- Job: adds lift in the narrow space between an underwater vehicle's round hull and the fairing above it.
- Datum: the hull's axis, with y measured from midships.
- Hull: 110 mm diameter. Two straps 16 mm wide, at y = ±86, stand out to a radius of 58.5.
- Fairing: flat inner face 61.5 above the axis, as far as y = ±143. The float is bonded to it and lifts straight off the hull with it.
- Other floats begin 57 to each side.
- The fairing has a waist at midships: there its side walls stand only 55.7 to each side at 50 above the axis, lean in a little further up, and turn into the flat face with an inner radius of 10.5.
- A locking cord ends in a 4 mm bead at y = 118.5, centred 57.9 from the axis and 61° above the horizontal, on one side only.
- Pressure: 10 bar, without loss of volume.
- Quantity: 1,000 a year, five to a vehicle, all alike.

The straps divide the space into a long middle bay and two end bays of 49 mm. A 48 mm block fits each end bay, and three more stand side by side in the middle.

Rigid foam of 200 kg/m³ is routed to one straight profile. It crushes at 30 bar, three times the working pressure. The arch has a radius of 56.5, which leaves 1.5 mm round the hull and 4.9 mm of foam at the crown. The legs end 24 mm above the axis, where they are 3.9 mm thick; lower down they would thin to an edge.

The bead stands proud of the hull, so a round relief of R9 clears it by about 2 mm. Only one float lies over the bead, but all have the relief, on both sides. Any float then fits any place, either way round.

The model, in build123d:

```python
"""Saddle float, drawn end on: Y is the height, with the hull's axis at Y = 176, and Z runs along the hull from the float's middle."""

import math
from collections import namedtuple
from build123d import *

FRAME_TOP = 240
FAIRING_WALL = 2.5
ARCH_R = 56.5
BOND = 0.1
FLOAT_TOP = FRAME_TOP - FAIRING_WALL - BOND
SADDLE_FLOAT = 48
SADDLE_FLOAT_HALF = [(55, 200), (55, FLOAT_TOP, 11)]
BEAD_RELIEF, BEAD_RELIEF_AT = 9, (53, 61)  # over the locking cord's bead: its radius, and its centre's radius and angle
Housing = namedtuple("Housing", "z front length outer bore throat relief circle first face_ring ring cradle")
UPPER = Housing(z=176, front=-157, length=280, outer=110, bore=100, throat=82, relief=82, circle=103, first=30, face_ring=87, ring=94, cradle=86)


def polar(radius, angle):
    return radius * math.cos(math.radians(angle)), radius * math.sin(math.radians(angle))


def outline(corners, plane=Plane.XY):
    """A face through corners (u, v) or (u, v, radius)."""
    with BuildSketch() as sketch:
        with BuildLine():
            Polyline([c[:2] for c in corners], close=True)
        make_face()
        for u, v, *radius in corners:
            if radius:
                fillet(sketch.vertices().sort_by_distance((u, v, 0))[0], radius[0])
    face = sketch.sketch.face()
    return plane * (face if face.normal_at().Z > 0 else -face)


def both_ways(half):
    """The corners of one half, followed by their mirror images about v."""
    return half + [(-u, *rest) for u, *rest in reversed(half)]


def saddle_float_face():
    """Seen along the hull, which it arches over."""
    with BuildSketch() as face:
        add(outline(both_ways(SADDLE_FLOAT_HALF)))
        with Locations((0, UPPER.z)):
            Circle(ARCH_R, mode=Mode.SUBTRACT)
        x, z = polar(*BEAD_RELIEF_AT)
        with Locations((x, UPPER.z + z), (-x, UPPER.z + z)):
            Circle(BEAD_RELIEF, mode=Mode.SUBTRACT)
    return face.sketch.face()


face = saddle_float_face()
width = SADDLE_FLOAT
edge = 0

with BuildPart() as block:
    extrude(face, width / 2, both=True)
    if edge:
        fillet(block.edges().filter_by(Plane.XY), edge)

result = block.part
```
